This cap closes the middle of a mower's drive wheel and hides the wheel screw. Owners remove it to change a wheel, with nothing more than a household screwdriver, and must be able to refit it.

Take the wheel's flat web as zero, outward positive. Round it stands a wall 19.5 mm high, with a bore of 94.4 mm at the web and 95.2 mm at its top. Five hooks, each 6 mm wide, reach in from that wall to a diameter of 92.2 mm. Their undersides slope at 45 degrees, and their tips are 8.7 mm above the web. The screw head and washer are 12 mm across and 7.6 mm high. The cap may stand up to 30 mm above the web.

It brushes against hedges and walls, and sits in full sun. 40,000 a year.

The cap must hold against a hedge yet come out without breaking. A bead 93.4 mm across reaches 0.6 mm behind each hook. Its holding flank slopes at 45 degrees like the hook, so a firm pull bends the thin skirt inward and frees it. A square flank would lock until something broke.

For the screwdriver, the skirt has a notch 10 mm wide. The cap narrows above it, which leaves about 3 mm beside the wheel's wall for the blade to enter.

The skirt is 1.4 to 2 mm thick, flexible enough to snap, and its foot stands on the web. The face is 2.2 mm thick and 27 mm above the web, with a sloping edge that lets branches slide off.

ASA keeps its colour in the sun and needs no paint. The mould parts at the bead, the widest line, so no slide is needed.

CAD program (CadQuery, mm):

```python
"""Hub cap, about the wheel's axis. z points outward, and the wheel's web, the brief's zero, is at z = 26."""

import math
import cadquery as cq

WEB_Z = 26
CAP_R, CAP_FACE_R, CAP_Z, CAP_FOOT_Z = 46, 34, 53, 32
CAP_NOTCH = (10, 43.5)  # width and top of the notch for a screwdriver


def tan(degrees):
    return math.tan(math.radians(degrees))


cap = (
    cq.Workplane("XZ")
    .polyline([
        (0, CAP_Z), (CAP_FACE_R, CAP_Z), (CAP_R - 3.5, CAP_Z - 6), (CAP_R - 0.4, CAP_Z - 12),
        (CAP_R - 0.2, CAP_FOOT_Z + 2.9), (CAP_R + 0.7, CAP_FOOT_Z + 2), (CAP_R + 0.7, CAP_FOOT_Z + 1.4),
        (CAP_R - 0.4, CAP_FOOT_Z), (CAP_R - 0.6, WEB_Z),
        (CAP_R - 2, WEB_Z), (CAP_R - 2.4, CAP_Z - 12.6), (CAP_R - 5.2, CAP_Z - 7.6),
        (CAP_FACE_R - 0.7, CAP_Z - 2.2), (0, CAP_Z - 2.2),
    ])
    .close()
    .revolve(360, (0, 0, 0), (0, 1, 0))
    .edges(cq.selectors.NearestToPointSelector((0, 0, CAP_Z - 6)))
    .fillet(2)
)

# A screwdriver in this notch levers the bead, which holds at 45 degrees, out of the wheel's hooks
notch_length = CAP_R + 5 - CAP_FACE_R
notch_depth = CAP_NOTCH[1] - (WEB_Z - 1)
grow = notch_depth * tan(4)
notch = (
    cq.Workplane("XY", origin=(-CAP_FACE_R - notch_length / 2, 0, WEB_Z - 1))
    .rect(notch_length + 2 * grow, CAP_NOTCH[0] + 2 * grow)
    .workplane(offset=notch_depth)
    .rect(notch_length, CAP_NOTCH[0])
    .loft(ruled=True)
)

result = cap.cut(notch)
```
